- Closes a floor robot's water tank for good and joins the dust bin to it.
- Datum: robot's centre, x rearward, z up from the floor.
- The ABS tank's rim is flat at z 57.3 with a 2.5 mm wall. Outline: a circle of radius 162.2, cut off at x 119.5 and y ±100.2. A latch pocket, open to the rear, interrupts it from x 144 on, y ±16.
- The robot's shell ends above the tank at z 64. The gap to it should look closed from behind.
- The bin has ears 2 mm thick with 2.4 mm holes at x 125.4, y ±38, which rest at z 59.3. Pulling the bin out takes 15 N.
- The latch's barb, x 152–159.2, y ±7, rises through the lid and moves 3 mm. A spring holds the latch up against the lid's underside with 2 N.
- The owner fills the tank through a hole for a 14 mm rubber bung.
- It must not leak when tilted. 100,000 a year.

A leak in the customer's hall is the fault to avoid, so the lid is ABS like the tank and gets welded on by ultrasound. No seal or screw can then come loose. Flat on flat, though, lid and rim would melt only in patches, and water would find its way between them. So the lid's underside has an energy director, a pointed ridge 0.6 mm wide and 0.3 mm high, which melts first and spreads over the rim. It runs unbroken along the middle of the wall round the water, also where that wall passes the latch's pocket.

It is a 2 mm plate with the tank's outline, which puts its top at 59.3, right under the bin's ears. A low rib below fits inside the tank's wall and locates the lid for welding.

The bin's two screws would be leaks if their holes went through. Each goes into a post 4.8 mm deep whose hole ends 1.4 mm above its tip. 15 N over two screws is little for them.

At the rear a 2 mm wall follows the rim up to z 63.6 and fills the gap under the shell, with 0.4 mm to spare.

The barb has a window with 0.3 mm all round. It lies over the latch's pocket, outside the wet room. The filler hole is off to the left, at x 136, y -58, clear of ears and latch.

CAD program (build123d, mm):

```python
"""Tank lid."""

import math
from build123d import *

WALL, THIN, DRAFT = 2.5, 2.0, 0.6  # shell wall, wall of small housings, draft in degrees
SLOPE = math.tan(math.radians(DRAFT))
SMALL_BOSS = 5.0
SMALL_PILOT = 1.7
BIN_SCREWS = [(125.4, 38), (125.4, -38)]
TANK_X, TANK_HALF, TANK_R, TANK_Z1, OPENING_Z = 119.5, 100.2, 162.2, 57.3, 64
FILLER_AT, FILLER_D = (136, -58), 14
LATCH_X = 144
LATCH_HALF = 16
BARB_X0 = 152
BARB_X1 = 159.2
BARB_HALF = 7
WELD_RIDGE = 0.3  # height of the energy director, which is twice as wide


def rect(x0, x1, y0, y1, r=0):
    with BuildSketch() as s:
        with Locations(((x0 + x1) / 2, (y0 + y1) / 2)):
            RectangleRounded(abs(x1 - x0), abs(y1 - y0), r) if r else Rectangle(abs(x1 - x0), abs(y1 - y0))
    return s.sketch


def poly(*points):
    turn = sum(a[0] * b[1] - b[0] * a[1] for a, b in zip(points, points[1:] + points[:1]))
    with BuildSketch() as s:
        Polygon(*(points if turn > 0 else points[::-1]), align=None)
    return s.sketch


def segment(radius, x0, half, corner):
    """The part of a circle behind x0 and within half of the middle line."""
    with BuildSketch() as s:
        Circle(radius)
        add(rect(x0, 2 * radius, -half, half), mode=Mode.INTERSECT)
        fillet([v for v in s.vertices() if abs(v.Y) > 1], corner)
    return s.sketch


def slab(outline, z0, z1, lean=DRAFT, on=Plane.XY):
    """An outline at height z0 of a plane, extruded to z1; its sides lean in toward z1."""
    solid = Solid.extrude(outline.face().moved(Pos(0, 0, z0)), (0, 0, z1 - z0))
    if lean:
        sides = [f for f in solid.faces() if abs(f.normal_at().Z) < 0.5]
        solid = solid.draft(sides, Plane((0, 0, z0), z_dir=(0, 0, z1 - z0)), lean)
    return solid.moved(on.location)


def plate(outline, z0, z1, on=Plane.XY):
    return slab(outline, z0, z1, 0, on)


def post(at, d, z0, z1, lean=DRAFT, on=Plane.XY):
    """A round post or hole of diameter d at z0 that narrows toward z1."""
    foot, high = Plane((*at, z0), x_dir=(1, 0, 0), z_dir=(0, 0, z1 - z0)), abs(z1 - z0)
    solid = Solid.make_cone(d / 2, d / 2 - high * math.tan(math.radians(lean)), high, foot) if lean else Solid.make_cylinder(d / 2, high, foot)
    return solid.moved(on.location)


def pin(at, d, z0, z1, on=Plane.XY):
    return post(at, d, z0, z1, 0, on)


def turned(*profile, at=(0, 0), start=0, arc=360, on=Plane.XY):
    """A profile of (radius, height) revolved about an upright axis."""
    return Solid.revolve(poly(*profile).face().moved(Plane.XZ.location), arc, Axis.Z).moved(on.location * Pos(*at, 0) * Rot(0, 0, start))


def pilot(at, d, z0, z1, on=Plane.XY, slope=0):
    """A blind hole from z0 to z1 with a lead-in."""
    way = math.copysign(1, z1 - z0)
    return turned((0, z0), (d / 2 + 0.35, z0), (d / 2, z0 + 0.35 * way), (d / 2 - slope * abs(z1 - z0), z1), (0, z1), at=at, on=on)


def screw_hole(at, d, z0, z1, on=Plane.XY):
    return pilot(at, d, z0, z1, on, SLOPE)


def common(first, *others):
    with BuildPart() as p:
        add(first)
        for other in others:
            add(other, mode=Mode.INTERSECT)
    return p.part


def less(first, *others):
    with BuildPart() as p:
        add(first)
        cut(*others)
    return p.part


def fuse(*solids):
    add(list(solids))


def cut(*solids):
    add(list(solids), mode=Mode.SUBTRACT)


def tank_outline(inset):
    return segment(TANK_R - inset, TANK_X + inset, TANK_HALF - inset, 3 - inset / 2)


def tank_water(inset):
    """Plan of the wet room, which passes in front of the latch."""
    with BuildSketch() as s:
        add(tank_outline(inset))
        add(rect(LATCH_X - inset, 2 * TANK_R, -LATCH_HALF - inset, LATCH_HALF + inset), mode=Mode.SUBTRACT)
        fillet([v for v in s.vertices() if v.X > LATCH_X - inset - 1], 3 - inset / 2)
    return s.sketch


def weld_ridge():
    """Energy director along the middle of the wall round the water; its foot is sunk 0.1 into the lid."""
    path, foot = tank_water(WALL / 2).face().moved(Pos(0, 0, TANK_Z1)).outer_wire(), WELD_RIDGE + 0.1
    with BuildPart() as p:
        with BuildSketch(Plane(path @ 0, x_dir=(0, 0, -1), z_dir=path % 0)):  # x points down
            Polygon((WELD_RIDGE, 0), (-0.1, foot), (-0.1, -foot), align=None)
        sweep(path=path)
    return p.part


top = TANK_Z1 + THIN
with BuildPart() as p:
    add(plate(tank_outline(0), TANK_Z1, top))
    add(common(turned((TANK_R - THIN, top), (TANK_R, top), (TANK_R - 0.1, OPENING_Z - 0.4), (TANK_R - THIN + 0.1, OPENING_Z - 0.4), start=180), slab(rect(TANK_X, 2 * TANK_R, 3 - TANK_HALF, TANK_HALF - 3), top, OPENING_Z)))
    fuse(less(plate(tank_water(WALL + 0.15), TANK_Z1 - 1.5, TANK_Z1), plate(segment(TANK_R - 3.9, TANK_X + 3.9, TANK_HALF - 9, 0.6), 0, TANK_Z1)), *[post(at, SMALL_BOSS, TANK_Z1, TANK_Z1 - 4.8) for at in BIN_SCREWS])  # locates it for welding
    fuse(weld_ridge())
    cut(pin(FILLER_AT, FILLER_D, TANK_Z1, top), plate(rect(BARB_X0 - 0.3, BARB_X1 + 0.3, -BARB_HALF - 0.3, BARB_HALF + 0.3), TANK_Z1 - 2, top), *[screw_hole(at, SMALL_PILOT, top, top - 5.4) for at in BIN_SCREWS])

result = p.part
```
